- Holds the free ends of three planet pins in a small gearbox, so that the pins do not stand on one end only.
- Datum: the plane of three carrier posts, each 8 mm across with an M3 thread, at radius 17 mm and 60°, 180° and 300°.
- The pins are 4 mm across, at radius 12.6 mm and 0°, 120° and 240°. They stand 3.9 mm above the posts.
- Each pin carries 667 N at peak. Its gear sits midway between its two supports.
- A sun gear, 6.64 mm across its tips, goes through the middle.
- A rotor turns 4.7 mm above the posts.
- The carrier goes in, with this part on it, through a ring gear 43.9 mm across its tips.
- In grease, turning with the knee; 20 a year.

Half of each pin's load comes here, 333 N. A plain disc 3 mm thick bears it at 333 / (4 x 3) = 28 MPa, which is little for 7075. It is turned from bar and then drilled. The three pin holes are also reamed, since a drill alone can cut them 0.1 mm too wide to support the pins.

The outside is 42 mm, so it passes the ring gear's teeth with nearly 1 mm to spare all round. The 8 mm bore lets the sun's teeth through with 0.7 mm of room.

The pin holes are 4.03 mm. That is loose enough to drop over three pins at once and close enough to support them. They go right through, because the pins end 0.9 mm above the disc, still 0.8 under the rotor.

Three M3 countersunk screws hold it on the posts. Their heads lie flush, since the rotor passes close by, and leave 0.6 mm of rim outside them. The countersinks are 1.7 mm deep, so 1.3 mm of metal remains beneath.

CAD program (build123d, mm):

```python
"""Carrier cap."""

import math
from build123d import *

CLEAR = {2: 2.2, 2.5: 2.7, 3: 3.4, 4: 4.5, 5: 5.5}
SUNK = 2.24  # countersunk head, in diameters
DOWEL_SLIP = 0.03
MODULE = 0.4
SUN = 14
PLANET = 49
ORBIT, PLANETS = MODULE * (SUN + PLANET) / 2, [0, 120, 240]
PLANET_PIN_D = 4
POST_R = 17
POSTS = [a + 60 for a in PLANETS]
CARRIER_CAP_D, CARRIER_CAP_T, CARRIER_BORE = 42, 3, 8


def polar(r, angle, *z):
    return (r * math.cos(math.radians(angle)), r * math.sin(math.radians(angle)), *z)


PLANET_SPOTS = [polar(ORBIT, a) for a in PLANETS]
POST_SPOTS = [polar(POST_R, a) for a in POSTS]

with BuildPart() as cap:
    with BuildSketch():
        Circle(CARRIER_CAP_D / 2)
        Circle(CARRIER_BORE / 2, mode=Mode.SUBTRACT)
        with Locations(*PLANET_SPOTS):
            Circle((PLANET_PIN_D + DOWEL_SLIP) / 2, mode=Mode.SUBTRACT)
    extrude(amount=CARRIER_CAP_T)
    with Locations(*((x, y, CARRIER_CAP_T) for x, y in POST_SPOTS)):
        CounterSinkHole(CLEAR[3] / 2, SUNK * 3 / 2, CARRIER_CAP_T, 90)

result = cap.part
```
